Design the friction facing for a small holding brake. One facing is bonded to each side of a steel disc, 44 mm across and 0.5 mm thick, whose central opening lies within a 30.4 mm circle. The disc is squeezed between two flat, nickel-plated steel rings, each 32.4 to 47 mm across. Three fixed posts outside the disc come in to radius 22.5 mm.

With the brake closed, the rings stand 1.5 mm apart, disc and both facings included. Springs press with 35 N. The two facings together must hold 0.3 N m at the motor shaft. The brake normally closes at standstill, but an emergency stop can close it at 3,030 rpm. It runs dry, beside a sealed gear. Each brake takes two, so 2,000 a year.

A plain ring cut by laser from resin-bonded friction sheet does this job, with no mould to pay for. The 1.5 mm between the rings, less the 0.5 mm disc, leaves 0.5 mm for each facing.

The outside follows the disc at 44 mm, which keeps the friction at the largest radius and clear of the posts. I make the bore 33.5 mm. It is larger than the steel rings' 32.4 mm bore, so the whole facing is backed and no unworn lip can form inside. It also lies wholly outside the disc's opening, so all of it is bonded to steel.

The mean radius is 19.4 mm. Holding 0.3 N m on two faces needs a friction of 0.3/(2 x 35 x 0.0194) = 0.22. A sheet that gives 0.3 holds 0.41 N m. The area is 639 mm², so the pressure is only 0.055 MPa. Wear in emergency stops is still to be tested.

CAD program (FreeCAD, mm):

```python
"""Brake lining."""

import FreeCAD as App
import Part
from FreeCAD import Vector

LINING_T = 0.5
DISC_D = 44
LINING_BORE = 33.5

disc = Part.makeCylinder(DISC_D / 2, LINING_T)
bore = Part.makeCylinder(LINING_BORE / 2, LINING_T + 2, Vector(0, 0, -1))
lining = disc.cut(bore)

result = lining
Part.show(result)
```
